Design the tyre for a small indoor robot car that steers by driving its two sides at different speeds, so the tread is dragged sideways in every turn.

It sits on a plastic rim. From the middle of the rim's width: a flat bed 48.6 mm in diameter reaches 11.2 mm to each side, then comes a lip 52 mm in diameter and 1.3 mm thick. The axle must stand 33.5 mm above the floor. On the inner side, fixed screw heads begin 14.7 mm from the middle.

Each tyre carries 3.4 N, and 6.8 N when the car rocks onto two wheels, with up to 5.4 N sideways. Floors are hard and dry. Users fit and replace the tyre by hand, without glue. It may weigh 30 g at most. We use 40,000 a year.

Hand fitting without glue calls for an elastic tyre that holds itself. In natural rubber, a 47.5 mm bore sits on the bed with 2.3% of stretch, and has to stretch 9.5% to pass the lip. Two beads, each 2.2 mm wide, bear on the bed against the lips and take the sideways push.

The outside is 67 mm in diameter, for the axle height, and 25.4 mm wide, which leaves 2 mm to the screw heads. Between the beads the tyre is hollow under a 2.6 mm wall. I estimate 18 g; filled solid it would gain about 20 g and miss the limit. The tread falls 2.6 mm from middle to shoulder, so contact stays near the middle of the wheel.

Five grooves run round it, 0.8 mm deep, leaving 1.8 mm of rubber, and 44 S-shaped ones cross it. The round grooves would lock in a mould that opens only along the axis, so four segments form the tread. The cured tyre is stripped off its core.

CAD program (build123d, mm):

```python
"""Tyre."""

from math import asin, degrees
from build123d import *
from build123d.topology import SkipClean

TYRE_D, TYRE_W, TYRE_CROWN, SHOULDER_R, SIDEWALL_R, SIDEWALL_RISE = 67, 25.4, 2.6, 1.8, 1.5, 1.3
TYRE_WALL, BEAD_W, BEAD_GRIP = 2.6, 2.2, 0.55  # the beads are stretched 2% on the barrel
INNER_GROOVE, OUTER_GROOVE, GROOVE_W, MIDDLE_GROOVE_W, GROOVE_DEPTH, GROOVE_FLARE = 3.7, 8.4, 0.8, 1.2, 0.8, 0.2
SIPES, SIPE_W, SIPE_DEPTH, SIPE_SWEEP = 44, 0.7, 0.6, 5
RIM_W = 25
LIP_D = 52
LIP_T = 1.3
BARREL_D = 48.6


def both_sides(x, y):
    return (x, y), (x, -y)


RIM_FACE = RIM_W / 2

radius, half, seat = TYRE_D / 2, TYRE_W / 2, RIM_FACE - LIP_T
bead, lip, shoulder = BARREL_D / 2 - BEAD_GRIP, LIP_D / 2, TYRE_D / 2 - TYRE_CROWN
crown_r = (half ** 2 + TYRE_CROWN ** 2) / (2 * TYRE_CROWN)
crown_centre = (radius - crown_r, 0)
run_out = half + SIPE_DEPTH
with BuildPart() as sipe:  # one S-shaped groove across the tread
    with BuildSketch(Plane.YZ.offset(lip)):
        with BuildLine():
            for side in (-1, 1):
                y = side * SIPE_W / 2
                for way in (-1, 1):
                    TangentArc((y - way * SIPE_SWEEP / 2, way * run_out), (y, 0), tangent=(0, -way))
                Line((-side * SIPE_SWEEP / 2 - SIPE_W / 2, side * run_out), (-side * SIPE_SWEEP / 2 + SIPE_W / 2, side * run_out))
        make_face()
    extrude(amount=radius - lip + 1, dir=(1, 0, 0))
    with BuildSketch(Plane.XZ):
        with Locations(crown_centre):
            Circle(crown_r - SIPE_DEPTH)
    extrude(amount=SIPE_SWEEP, both=True, mode=Mode.SUBTRACT)
with BuildPart() as tyre, SkipClean():
    with BuildSketch(Plane.XZ) as section:
        with BuildLine():
            for side in (-1, 1):
                Polyline((shoulder, side * half), (lip + SIDEWALL_RISE, side * half), (lip, side * seat), (bead, side * seat))
            Line((bead, -seat), (bead, seat))
            ThreePointArc((shoulder, -half), (radius, 0), (shoulder, half))
        make_face()
        fillet(section.vertices().group_by(Axis.X)[-1], SHOULDER_R)
        fillet(section.vertices().group_by(Axis.X)[2], SIDEWALL_R)
        with BuildSketch(mode=Mode.SUBTRACT) as hollow:
            with Locations(crown_centre):
                Circle(crown_r - TYRE_WALL)
            Rectangle(radius, 2 * (seat - BEAD_W), align=(Align.MIN, Align.CENTER), mode=Mode.INTERSECT)
            fillet(hollow.vertices().group_by(Axis.X)[1], SHOULDER_R)
        for z in (-OUTER_GROOVE, -INNER_GROOVE, 0, INNER_GROOVE, OUTER_GROOVE):
            mouth = (GROOVE_W if z else MIDDLE_GROOVE_W) / 2
            with Locations(Pos(*crown_centre) * Rot(Z=degrees(asin(z / crown_r))) * Pos(crown_r, 0)):
                Polygon(*both_sides(-GROOVE_DEPTH, mouth - GROOVE_FLARE), *both_sides(GROOVE_DEPTH, -mouth - GROOVE_FLARE), align=None, mode=Mode.SUBTRACT)
    revolve(axis=Axis.Z)
    with PolarLocations(0, SIPES, 180 / SIPES):
        add(sipe.part, mode=Mode.SUBTRACT)

result = tyre.part
```
